- Pivot pin, held at one end only, between a levelling rod and a cast lug.
- Datum: the rod's plane. Plus is the free side.
- Two ball bearings with 17 mm bores fill −10 to +10. A spacer ring runs from −10 to the lug's face at −19.
- The lug has a reamed 17 mm hole, 36 long, to −55. A washer 2.5 thick and an M12 locking nut follow there.
- The nut must clamp the bearings' inner rings, the spacer and the lug in one stack.
- The nut's side is sunk in the lug, and the pin must not spin while the nut is turned.
- Rod force: 4.4 kN at most in work, about 12 kN in a crash.
- 1,600 a year.

The pin is a cantilever, loaded 19 mm from the lug: 4.4 kN × 19 mm / 482 mm³ = 173 MPa at Ø17. A crash brings about 470 MPa. That calls for 42CrMo4, turned from bar, with the journal hardened and ground to 16.99 mm so that it slides into bearings and lug.

A Ø22 head, 5 mm high, presses on the inner ring only. The journal stops at −53, 2 mm short of the lug's far face. The nut therefore pulls on the stack and cannot bottom on the pin. The M12 end runs on to −75, enough for washer and nut.

To hold the pin, a hexagon socket 8 mm across flats is broached 8 mm deep into the head end. It weakens nothing that matters, since bending is greatest at the lug.

The model, in CadQuery:

```python
"""Rod pin."""

from math import cos, radians, tan
import cadquery as cq

LEAD_IN = 0.8
DRILL_POINT = 140  # point angle of the drill for the pilot of this pin's socket

ROD_BEARING = (17, 35, 10)
LUG_GAP = 19
LUG_GRIP = 36

PIN_HEAD, PIN_THREAD, PIN_END = (22, 5), 12, -LUG_GAP - LUG_GRIP - 20
PIN_SOCKET = (8, 8)  # across flats and depth: a hexagon key holds the pin while its nut is turned
PIN_PILOT = (PIN_SOCKET[0] + 0.2, PIN_SOCKET[1] + 2)  # diameter, depth of the full diameter
PIN_D, PIN_SHOULDER = ROD_BEARING[0] - 0.01, 2 - LUG_GAP - LUG_GRIP
PIN_TOP = ROD_BEARING[2] + PIN_HEAD[1]

# head, shank and thread, from the top down
pin = (
    cq.Workplane("XY", origin=(0, 0, PIN_TOP))
    .circle(PIN_HEAD[0] / 2)
    .extrude(-PIN_HEAD[1])
    .faces(">Z").edges().chamfer(0.5)
    .faces("<Z").workplane()
    .circle(PIN_D / 2)
    .extrude(ROD_BEARING[2] - PIN_SHOULDER)
    .faces("<Z").edges().chamfer(LEAD_IN)
    .faces("<Z").workplane()
    .circle(PIN_THREAD / 2)
    .extrude(PIN_SHOULDER - PIN_END)
    .faces("<Z").edges().chamfer(1.2)
)

pilot_r, pilot_depth = PIN_PILOT[0] / 2, PIN_PILOT[1]
pilot = (
    cq.Workplane("XZ", origin=(0, 0, PIN_TOP))
    .polyline([
        (0, 3),
        (pilot_r, 3),
        (pilot_r, -pilot_depth),
        (0, -pilot_depth - pilot_r / tan(radians(DRILL_POINT / 2))),
    ])
    .close()
    .revolve(360, (0, 0), (0, 1))
)

socket = (
    cq.Workplane("XY", origin=(0, 0, PIN_TOP))
    .polygon(6, PIN_SOCKET[0] / cos(radians(30)))
    .extrude(-PIN_SOCKET[1])
)

result = pin.cut(pilot).cut(socket)
```
